On top of a small quadcopter the battery is strapped to a flat plate that has screw heads standing up from it. Something must lie between them, so that the soft battery neither slides nor rests on a head. Datum: craft centre, x rearward, mm.

- Screw heads, 3.5 across and 1.3 high, at (−25, ±9), (39.5, ±9), (−19, ±10) and (1, ±10).
- The plate is free from x = −28 to 37.3, and a little further beside the centreline. It is 15.6 wide from x = 8 to 22 and about 26 wide at x = −19.
- Its slots, 1.7 wide, stay open: on y = 0 from −22 to 4 and 12 to 35; on y = ±4.7 from −18.5 to 1 and 17.5 to 35.
- The battery, up to 45 g, presses down with 4.5 N in a hard turn.
- Sun, dust and dry weather. 20,000 a year.

The height follows from the screw heads: 1.3 mm plus 0.3 mm gives a 1.6 mm pad. The battery's 4.5 N spreads over several square centimetres, under 10 kPa, so the rubber doesn't sink to the heads.

EPDM grips the battery and stands sun and ozone. It is pressed in a shut two-part mould whose upper half forms the slots and dimples, so nothing is cut afterwards.

The outline follows the plate's waist and passes inside the heads at both ends and at x = 1. Only the pair at x = −19 lies within the pad; each has a 3.7 mm hole with at least 0.8 mm of rubber round it. The slots repeat those of the plate.

The top carries staggered dimples, 0.95 mm across and 0.35 mm deep, with slightly tapered walls so that they leave the mould. Any that would leave a sliver at an edge is left out.

CAD program (CadQuery, mm):

```python
"""Battery pad."""

import cadquery as cq

HEAD_H = 1.3
PAD_T = HEAD_H + 0.3  # the pack lies on the rubber, clear of the screw heads
SLOT_W, SLOT_Y = 1.7, 4.7
TOP_SLOTS = [(-22, 4, 0), (12, 35, 0), *[(a, b, side * SLOT_Y) for a, b in ((-18.5, 1), (17.5, 35)) for side in (1, -1)]]  # from, to, y
VTX_X = -9
VTX_PITCH = 20
VTX_HOLES = [(VTX_X + i * VTX_PITCH / 2, j * VTX_PITCH / 2) for i in (-1, 1) for j in (1, -1)]
PAD_OUTLINE = [(-25.2, 0, 2), (-20, 4.8, 3), (-22.7, 9.6, 3), (-19.6, 13.5, 2.8), (-10, 8.3, 25), (8, 7.5, 60), (22, 7.5, 50), (37.4, 10.5, 0.6), (37.2, 7, 3), (36.6, 4, 3), (36.6, 0, 0)]
DIMPLE_D, DIMPLE_H, DIMPLE_PITCH, DIMPLE_ROWS = 0.95, 0.35, 2.3, SLOT_Y / 5
PAD_SCREW_HOLE = 3.7


def rounded(corners):
    """A closed outline with its own radius at each corner."""
    points = [cq.Vector(x, y, 0) for x, y, _ in corners]
    face = cq.Face.makeFromWires(cq.Wire.makePolygon(points, close=True))
    for point, (_, _, radius) in zip(points, corners):
        if radius:
            corner = min(face.Vertices(), key=lambda v: (v.Center() - point).Length)
            face = face.fillet2D(radius, [corner])
    return face


def symmetric(half):
    """The outline that a half at +y and its mirror image make."""
    return rounded([c for c in half if c[1] or c[2]] + [(x, -y, r) for x, y, r in reversed(half) if y])


pad = cq.Workplane(obj=cq.Solid.extrudeLinear(symmetric(PAD_OUTLINE), cq.Vector(0, 0, PAD_T)))
for start, end, y in TOP_SLOTS:
    pad = pad.cut(cq.Workplane().center((start + end) / 2, y).slot2D(end - start, SLOT_W).extrude(PAD_T))
pad = pad.cut(cq.Workplane().pushPoints(VTX_HOLES[:2]).circle(PAD_SCREW_HOLE / 2).extrude(PAD_T))

body = pad.solids().val()
rims = cq.Compound.makeCompound(pad.faces("<Z").edges().vals())
grid = [(i * DIMPLE_PITCH / 2, j * DIMPLE_ROWS) for i in range(-22, 34) for j in range(-14, 15) if (i + j) % 2]
clean = [
    (x, y)
    for x, y in grid
    if body.isInside(cq.Vector(x, y, PAD_T / 2))
    and not DIMPLE_D / 2 - 0.2 < rims.distance(cq.Vertex.makeVertex(x, y, 0)) < DIMPLE_D / 2 + 0.1
]  # none that leaves a sliver at a rim
dimple = cq.Solid.makeCone(DIMPLE_D / 2 - 0.1, DIMPLE_D / 2, DIMPLE_H)
dimples = (
    cq.Workplane("XY", origin=(0, 0, PAD_T - DIMPLE_H))
    .pushPoints(clean)
    .eachpoint(lambda loc: dimple.moved(loc), True)
)

result = pad.cut(dimples)
```
